A driverless floor scrubber rests at the front on one bought twin-wheel castor. This part carries the castor under the chassis. Heights are from the floor, other positions from the swivel axis.

- Chassis: two steel tubes, 40 × 40 mm, run fore and aft. Their inner faces are 150 mm to each side, and they reach from 242 to 282 mm up. A steel plate lies on top of them.
- Castor: 130 mm high overall. Its top plate is 104 mm long and 130 mm wide, with four 11 mm holes, 80 mm apart along the machine and 105 mm across.
- Load: 1,550 N with the castor trailing, 1,450 N with it turned sideways; its wheels stand 38 mm off the swivel axis. Over door sills 1.5 times that, without yielding.
- The castor must be replaceable, with a spanner reaching both ends of its bolts.
- Splashed with detergent every night.
- 300 a year.

The castor's top face lies 112 mm below the tubes, so the part has to drop down from them and span 300 mm. One strip of 6 mm S235, laser-cut and bent into a U, does both. It is welded between the tubes and coated with the chassis.

The U is 300 mm wide outside, so its legs lie flat against the tubes. Its floor's underside is at 130 mm, the castor's height. It is 120 mm long, which covers the 104 mm castor plate, and its open ends let a spanner in to the nuts.

Turned sideways, the castor puts 1,450 N × 185/294 = 912 N on one leg. As a simple beam the floor then bends with 912 N × 94.5 mm = 86 Nm at the bolts. Across two 11 mm holes the section is 98 × 6²/6 = 588 mm³, so the stress is 147 MPa standing and 220 MPa over a sill, against a yield of 235 MPa.

The model, in CadQuery:

```python
"""Castor bridge. X forward, Y left, Z up; the origin lies on the floor, 650 mm behind the castor's swivel axis."""

import cadquery as cq

FLOOR_Z = 290  # top of the chassis plate
PLATE_T = 8
RAIL = 40
RAIL_Y = 170
CASTOR_X = 650
CASTOR_Z = 130
CASTOR_HOLES = (80, 105)

UNDER = FLOOR_Z - PLATE_T

y = RAIL_Y - RAIL / 2
t = 6
radius = 8  # inside of each bend

inside = (
    cq.Workplane("XY", origin=(CASTOR_X, 0, CASTOR_Z + t))
    .box(120, 2 * (y - t), UNDER - CASTOR_Z - t, centered=(True, True, False))
    .edges("|X and <Z")
    .fillet(radius)
)

bridge = (
    cq.Workplane("XY", origin=(CASTOR_X, 0, CASTOR_Z))
    .box(120, 2 * y, UNDER - CASTOR_Z, centered=(True, True, False))
    .edges("|X and <Z")
    .fillet(radius + t)
    .cut(inside)
    .faces("<Z")
    .workplane(centerOption="CenterOfBoundBox")
    .rarray(*CASTOR_HOLES, 2, 2)
    .hole(11)
)

result = bridge
```
